- Lower hinge of a gripper jaw; a driven lever above does the turning, and this part keeps the jaw's underside on its axis.
- One design should serve both the right and the left jaw.
- Datum: pivot axis, underside of the jaw's tang, y toward the jaw's tip (right jaw).
- Pivot pin: 5.98 diameter, fixed. The hand's frame ends 0.5 above the datum plane.
- Tang: printed nylon, x -2 to 11, y 7 to 21, with holes for 2.9 tapping screws at (2.5, 11) and (7.5, 17.5).
- From y 21 on, the jaw's body reaches 2 below the datum plane. Soil is close, so go no more than 3 below it.
- Load: 48 N sideways from the blade, nearly at this height; swing 27°.
- Sap and damp. 80 a year.

With only 3 mm of height, the hinge has to be a flat plate, and a flat plate can simply be turned over for the other jaw. I make it 2 thick, flush with the jaw's underside, so it costs no stub length.

Nylon round the pin would wear at that thickness. C45 steel doesn't: 48 / (5.98 × 2) = 4 MPa on the pin. The outline is laser-cut, the bore reamed to 6.1 for a free fit, the screw holes countersunk, and the plate tumbled and zinc-plated.

- A hub of 6.5 radius leaves 3.4 of steel round the bore.
- The arm widens from the hub to cover the tang, so both screws pull on full support.
- It ends at y 20.7, 0.3 short of the jaw's body.
- The screw holes are cut 3.1 for 2.9 screws, before countersinking, and set 8 apart, which keeps the jaw from twisting on the plate.

Pan heads 2.4 high under the plate would reach 2 + 2.4 = 4.4 below the datum plane, 1.4 too far. So both holes have 90° countersinks to 5.6 diameter, for countersunk 2.9 tapping screws, whose heads end about 2.4 below the plane. The countersinks are on both faces, so that the plate can still be turned over. They meet at mid-thickness, where the hole is 5.6 - 2 × 1 = 3.6 wide; the head seats on the cone below that.

The model, in build123d:

```python
"""Jaw link, about its pivot axis, as it lies under the right jaw. Its top, at z = 2, is on the brief's datum plane."""

import math
from build123d import *

small_idler = (6, 10, 3, 11.2, 0.6)
gear_m, gear_z, gear_backlash = 2, 12, 0.3
jaw_x = gear_m * gear_z / 2
jaw_y = 19
link_thin = 2
lever_hub = 6.5
lever_reach = 40
jaw_tang = 14
tongue_x = 16.5
tongue_l = 14
jaw_in = 10
jaw_out = 24
lever_screws, link_screws = [(16, -10), (20, 10)], [(14.5, -10), (19.5, -3.5)]
link_sink = 5.6  # for countersunk 2.9 tapping screws
tail_l = 27
tail_angle = -70
Z = Vector(0, 0, 1)
CUT = Mode.SUBTRACT


def polar(r, angle):
    return r * math.cos(math.radians(angle)), r * math.sin(math.radians(angle))


def Outline(*corners, mode=Mode.ADD):
    """A polygon; a third number rounds that corner."""
    face = Face(Wire.make_polygon([c[:2] for c in corners]))
    for u, v, r in (c for c in corners if len(c) > 2):
        face = face.fillet_2d(r, [face.vertices().sort_by_distance((u, v, 0))[0]])
    add(face, mode=mode)


def holes(d, spots, mode=CUT):
    with Locations(*spots):
        Circle(d / 2, mode=mode)


lever_bore = small_idler[0] + 0.1


def gear_sector(angles):
    """Involute teeth at those angles."""
    pitch_r, pressure = gear_m * gear_z / 2, math.radians(20)
    base_r, root_r = pitch_r * math.cos(pressure), pitch_r - 1.25 * gear_m

    def half_angle(r):
        roll = math.acos(min(base_r / r, 1))
        return math.degrees((math.pi * gear_m - gear_backlash) / (4 * pitch_r) + math.tan(pressure) - pressure - math.tan(roll) + roll)

    radii = [root_r, base_r, *[pitch_r + gear_m * k for k in (-0.2, 0, 0.3, 0.6, 0.9)]]
    flanks = [(r, -half_angle(r)) for r in radii] + [(r, half_angle(r)) for r in radii[::-1]]
    Outline((0, 0), polar(root_r, angles[0] - 180 / gear_z), *[polar(r, angle + turn) for angle in angles for r, turn in flanks], polar(root_r, angles[-1] + 180 / gear_z))


def lever_outline(side, t, tooth_angles=(), tail=False):
    """A jaw's lever about its pivot; side is the way in which it opens. A toothed one has a tongue that lies in the jaw's top."""
    reach, edge = lever_reach - jaw_y, jaw_out - 0.5
    tongue = [(edge, tongue_l, 2), (tongue_x, tongue_l, 2), (tongue_x, -0.3)] if tooth_angles else [(edge, -0.3, 1)]
    arm = [(jaw_x - lever_hub, -reach), (jaw_x + lever_hub, -reach), (edge, 2 - jaw_tang, 3), *tongue, (jaw_in, -0.3, 1), (jaw_x - lever_hub, -jaw_tang)]
    with BuildSketch() as lever:
        Circle(lever_hub)
        Outline(*[(side * (x - jaw_x), reach + y, *rest) for x, y, *rest in arm])
        if tooth_angles:
            gear_sector(tooth_angles)
        if tail:
            with Locations(polar(tail_l / 2, tail_angle)):
                SlotCenterToCenter(tail_l, 9, rotation=tail_angle)
            Outline((0, 0), polar(jaw_x - 1.25 * gear_m, tooth_angles[-1] + 180 / gear_z), polar(tail_l, tail_angle))
            holes(3, [polar(tail_l, tail_angle)])
        holes(lever_bore, [(0, 0)])
        holes(3.1, [(side * (x - jaw_x), reach + y) for x, y in (lever_screws if tooth_angles else link_screws)])
    extrude(lever.sketch, amount=t, dir=Z)


with BuildPart() as link:
    lever_outline(1, link_thin)
    # Countersunk on both faces, so that the plate can be turned over for the left jaw
    for z, turn in ((0, 180), (link_thin, 0)):
        with Locations(*[Pos(x - jaw_x, lever_reach - jaw_y + y, z) * Rot(turn, 0, 0) for x, y in link_screws]):
            Cone(0, link_sink / 2, link_sink / 2, align=(Align.CENTER, Align.CENTER, Align.MAX), mode=CUT)

result = link.part
```
